The edging binds a clear document pocket, covers its wire frame and holds its two films. All sizes are centred on the pocket unless stated.

- Wire: 1.8 mm, a closed loop of 229 x 319 mm on its centre line, corner radius 4.5 mm. A joining sleeve, 2.38 mm in diameter and 20 mm long, sits in the bottom side 89.5 mm from the middle.
- Films: PVC, 0.11 mm; one 226 x 316 mm, the other 12 mm shorter at the top, where paper enters.
- Paper room inside the seam: at least 220 x 305 mm.
- Hinge side: a metal clasp with a 2.6 mm bore is crimped on near each end and must not slide.
- A neighbour's pivot passes the edge, which may be 3.2 mm thick at most.
- The pocket is bowed by hand, handled daily and wiped clean. 500,000 a year.

The films are PVC, so a plasticised PVC edging can be welded to them by high frequency, and it bends with the pocket. It is extruded as one length: a tube with two fins, threaded on the straight wire and bent with it.

The bead is 3 mm thick, with a 0.6 mm wall round the wire. Over the sleeve the wall is pressed down to 0.31 mm. The clasps sink 0.2 mm a side into the soft bead, which rises into their notches and stops them sliding.

Inside the bead lie a 2 mm weld band and a 2 mm plain lip, 7 mm across in all. The films reach through the whole band, and the room inside the seam is 222 x 312 mm. The press electrodes leave ribs in both faces: grooves 1 mm wide and 0.2 mm deep, every 2 mm. The same stroke seams the mitres at the corners.

The part in FreeCAD (millimetres):

```python
"""Edging. One length of soft tube with a twin fin, threaded on the wire and bent with it; the fins are welded shut on both films."""

from math import cos, radians

import FreeCAD as App
import Part
from FreeCAD import Vector

BRACKET_H = 343.5
BRACKET_T = 0.8
RAIL_H = 8
POCKET_W, POCKET_H, CORNER_R = 232, 322, 4.5
BEAD, BAND, LIP = 3, 2, 2  # across the edging: bead, ribbed weld band, plain lip
GROOVE_L, GROOVE_W, GROOVE_DEPTH, RIB_PITCH = 1.8, 1, 0.2, 2
WIRE = 1.8
SLEEVE_T, SLEEVE_L, SLEEVE_GRIP = 0.3, 20, 0.02
FILM_T, MOUTH = 0.11, 12
SHEET_T = 0.1
FRAME_W, FRAME_H = POCKET_W - BEAD, POCKET_H - BEAD  # on the wire's centre line
JOINT_X = FRAME_W / 2 - 25  # the wire's ends meet in the bottom side, where it is bent least
SLEEVE_D = WIRE - SLEEVE_GRIP + 2 * SLEEVE_T
EDGING_T = (BEAD - WIRE) / 2
BAND_T = 2 * EDGING_T + 2 * FILM_T + SHEET_T
FIN = BEAD / 2 + BAND + LIP
WINDOW_W, WINDOW_H = FRAME_W - 2 * FIN, FRAME_H - 2 * FIN
ROOM_W, ROOM_H = WINDOW_W + 2 * LIP, WINDOW_H + 2 * LIP  # inside the seam
FILM_W, FILM_H, FILM_R = FRAME_W - BEAD, FRAME_H - BEAD, CORNER_R - BEAD / 2  # through the whole band, up to the bead
LIFT = 1.5  # of the frame above the bottom rail
PIVOT_T = 0.6
CRIMP = 0.2  # a side, into the soft bead
PIVOT_D = BEAD - 2 * CRIMP + 2 * PIVOT_T
CLASP_L, CLASP_WRAP = 27, 288
NECK_L, NECK_Y, NECK_R = 6, 0.4, 1  # the notch through which the bead turns the corner: length, floor, corners
NOTCH_R, NOTCHES = 1.5, (11, 17, 23)
PIN_L = LIFT + RAIL_H - BRACKET_T  # the lower pin stands on the floor of its rail
END_PLAY = 1  # the crimping jig sets the upper pivot out to leave this much
PIN_SPAN = BRACKET_H - 2 * BRACKET_T - END_PLAY  # from tip to tip

ORIGIN = Vector(0, 0, 0)
X, Y, Z = Vector(1, 0, 0), Vector(0, 1, 0), Vector(0, 0, 1)


def make_block(length, width, height):
    """Centred on the origin."""
    return Part.makeBox(length, width, height, Vector(-length / 2, -width / 2, -height / 2))


def make_plate(length, width, height, radius):
    """Centred on the origin, with rounded upright edges."""
    block = make_block(length, width, height)
    upright = [e for e in block.Edges if e.BoundBox.ZLength > height / 2]
    return block.makeFillet(radius, upright)


def make_short_film():
    return make_plate(FILM_W, FILM_H - MOUTH, FILM_T, FILM_R).translated(Vector(0, 0, FILM_T / 2))


def make_clasp():
    """As crimped: clasp toward -x, open toward +y."""
    outer = PIVOT_D / 2
    inner = outer - PIVOT_T
    profile = Part.Face(Part.makePolygon([
        Vector(-CLASP_L, inner, 0),
        Vector(0, inner, 0),
        Vector(0, outer, 0),
        Vector(-CLASP_L, outer, 0),
        Vector(-CLASP_L, inner, 0),
    ]))
    clasp = profile.revolve(ORIGIN, X, CLASP_WRAP).rotated(ORIGIN, X, 180 - CLASP_WRAP / 2)
    neck = make_plate(NECK_L, PIVOT_D, PIVOT_D, NECK_R).translated(Vector(-NECK_L / 2, NECK_Y + PIVOT_D / 2, 0))
    notches = [Part.makeCylinder(NOTCH_R, PIVOT_D, Vector(-x, outer, -PIVOT_D / 2)) for x in NOTCHES]
    return clasp.cut([neck] + notches)


LONG_AT, SHORT_AT = Vector(0, 0, -SHEET_T / 2 - FILM_T), Vector(0, -MOUTH / 2, SHEET_T / 2)
SLEEVE_AT = Vector(JOINT_X, -FRAME_H / 2, 0)
PIVOTS_AT = Vector(-FRAME_W / 2, (PIN_SPAN - POCKET_H) / 2 - PIN_L, 0)

band = (BEAD + BAND) / 2
mitre = CORNER_R - (CORNER_R - band) * cos(radians(45))

side_x, side_y = FRAME_W / 2, FRAME_H / 2


def make_ring(diameter, seam):
    """Round bar along the centre line; its seam faces outward at 0 and inward at 180."""
    start = Vector(side_x, CORNER_R - side_y, 0)
    section = Part.Face(Part.Wire(Part.makeCircle(diameter / 2, start, Y))).rotated(start, Y, seam)
    run_x, run_y = FRAME_W - 2 * CORNER_R, FRAME_H - 2 * CORNER_R
    parts = []
    for x, y, run in (
        (1, 1, Vector(0, run_y, 0)),
        (-1, 1, Vector(-run_x, 0, 0)),
        (-1, -1, Vector(0, -run_y, 0)),
        (1, -1, Vector(run_x, 0, 0)),
    ):
        centre = Vector(x * (side_x - CORNER_R), y * (side_y - CORNER_R), 0)
        parts.append(section.extrude(run))
        section = section.translated(run)
        parts.append(section.revolve(centre, Z, 90))
        section = section.rotated(centre, Z, 90)
    return parts[0].multiFuse(parts[1:])


bead = make_ring(BEAD, 180)
wire = make_ring(WIRE, 0)

edging = (
    make_plate(FRAME_W, FRAME_H, BAND_T, CORNER_R)
    .cut(make_block(WINDOW_W, WINDOW_H, BAND_T))
    .fuse(bead)
    .cut(wire)
)

# the wall is pressed thinner over the sleeve
sleeve = (
    Part.makeCylinder(SLEEVE_D / 2, SLEEVE_L, Vector(0, 0, -SLEEVE_L / 2))
    .rotated(ORIGIN, Y, 90)
    .translated(SLEEVE_AT)
)
edging = edging.cut(sleeve)

# the crimped clasps sink into the bead, which stands in their notches
for turn in (0, 180):
    edging = edging.cut(
        make_clasp()
        .translated(Vector(PIN_SPAN / 2 - PIN_L, 0, 0))
        .rotated(ORIGIN, Y, turn)
        .rotated(ORIGIN, Z, -90)
        .translated(PIVOTS_AT)
    )

# the films fuse to each other in the band; they are drawn flat and a sheet apart, with PVC between
# the long film's slit is drawn on past the film's edge, through the bead's inner wall to the wire
long_film = make_plate(FRAME_W, FRAME_H, FILM_T, CORNER_R).translated(LONG_AT + Vector(0, 0, FILM_T / 2))
short_film = make_short_film().translated(SHORT_AT)
room = make_block(ROOM_W, ROOM_H, BAND_T - 2 * EDGING_T)
edging = edging.cut(room.multiFuse([long_film, short_film]).removeSplitter())

row_count = int((FRAME_W - 2 * CORNER_R) / RIB_PITCH)
column_count = int((FRAME_H - 2 * CORNER_R) / RIB_PITCH)
for z in (BAND_T / 2, -BAND_T / 2):
    # the teeth of the welding electrodes rib both faces
    rows = [
        make_block(GROOVE_W, GROOVE_L, 2 * GROOVE_DEPTH)
        .translated(Vector((i - (row_count - 1) / 2) * RIB_PITCH, y * (FRAME_H / 2 - band), z))
        for i in range(row_count) for y in (-1, 1)
    ]
    columns = [
        make_block(GROOVE_L, GROOVE_W, 2 * GROOVE_DEPTH)
        .translated(Vector(x * (FRAME_W / 2 - band), (i - (column_count - 1) / 2) * RIB_PITCH, z))
        for i in range(column_count) for x in (-1, 1)
    ]
    # and seam the mitre at each corner
    corners = [
        make_block(GROOVE_L, GROOVE_W, 2 * GROOVE_DEPTH)
        .rotated(ORIGIN, Z, 45 * x * y)
        .translated(Vector(x * (FRAME_W / 2 - mitre), y * (FRAME_H / 2 - mitre), z))
        for x in (-1, 1) for y in (-1, 1)
    ]
    edging = edging.cut(rows + columns + corners)

result = edging
Part.show(result)
```
